- Job: carry a motor's speed controller under the end of a drone's arm, and tie the arm's two end clamps together from below.
- Yearly need: 12.
- Origin on the rotor's axis, x along the arm, mm.
- Clamps, above the part: 14 × 44, centred at x = ±52. M3 threads for this part at (−56,17), (−48,−17), (48,17), (56,−17).
- The clamps' own closing screws, heads 5.5 across, go in from below at (−49,17), (−55,−17), (55,17), (49,−17), after this part is on.
- Controller, below: 78 × 42, 78 g, with M3 threads 8 deep on 66 × 34. Its flat lid faces up and needs the rotor's air.
- The arm's tube, 25 across, passes 2.5 above the clamps' lower faces, along y = 0. The motor stands over it, on a plate of 120 × 44 that lies 30 above the same faces.
- Outdoors, with landings at 3 g.

A controller of 78 g weighs little over 2 N at 3 g, so strength settles nothing here. The plate is laser-cut 6061-T6, 1.5 mm thick and 120 × 44 mm, the outline of the two clamps and the space between them.

Air and access shape the rest. A window of 56 × 34 mm bares almost three fifths of the controller's lid and still leaves 4 mm of metal between the window and the holes of its four screws. But the tube, 25 mm across, runs over the window's middle, at its lowest 4 mm above the lid, and the motor stands over both. The rotor's downwash can't fall on the lid, and air gets there only from the sides, under the tube. A window 24 mm wide would lie wholly under the tube; this one bares 4.5 mm of lid on each side of it to the air that crosses between the two plates. The controller's temperature in a hover must still show whether this is enough. Four 6 mm holes let the clamps' closing screws through. The plate can therefore set both clamps in line first, and the clamps are closed on the tube afterwards.

The controller's screws go in from above, before the arm is in place. They stand at y = ±17, beside the tube, so their heads stay clear of it. With 1.5 mm of plate, an M3 × 8 screw reaches 6.5 mm into the 8 mm thread.

CAD program (CadQuery, mm):

```python
"""Controller plate."""

import cadquery as cq

M3_CLEAR = 3.4
DECK_T = 1.5
CLAMP_W = 44
CLAMP_SCREWS = 34
CLAMP_SCREW_X, PLATE_SCREW_X = 3, 4  # crosswise, so that a clamp fits either way round
CLAMP_BORE_D = 6
BRACKET_SPAN = 104
BRACKET_L = 120
BRACKET_CORNER = 2
ESC_SCREWS = (66, 34)
ESC_WINDOW = (56, 34)


def clamp_holes(*radii):
    """The screws that close a clamp."""
    return [(r + side * CLAMP_SCREW_X, side * CLAMP_SCREWS / 2) for r in radii for side in (1, -1)]


def plate_holes(*radii):
    """The screws that hold a plate or deck on a clamp."""
    return [(r - side * PLATE_SCREW_X, side * CLAMP_SCREWS / 2) for r in radii for side in (1, -1)]


BRACKET_HOLES = plate_holes(-BRACKET_SPAN / 2, BRACKET_SPAN / 2)

# wider than the tube, so that air from the sides reaches the controller's lid
window = (
    cq.Workplane("XY")
    .rect(*ESC_WINDOW)
    .extrude(DECK_T)
    .edges("|Z")
    .fillet(2 * BRACKET_CORNER)
)

plate = (
    cq.Workplane("XY")
    .rect(BRACKET_L, CLAMP_W)
    .extrude(DECK_T)
    .edges("|Z")
    .fillet(BRACKET_CORNER)
    .cut(window)
    .faces(">Z")
    .workplane(origin=(0, 0, 0))
    .pushPoints(BRACKET_HOLES)
    .hole(M3_CLEAR)
    .faces(">Z")
    .workplane(origin=(0, 0, 0))
    .rarray(*ESC_SCREWS, 2, 2)
    .hole(M3_CLEAR)
    .faces(">Z")
    .workplane(origin=(0, 0, 0))
    .pushPoints(clamp_holes(-BRACKET_SPAN / 2, BRACKET_SPAN / 2))
    .hole(CLAMP_BORE_D)  # the clamps' screws go in here
)

result = plate
```
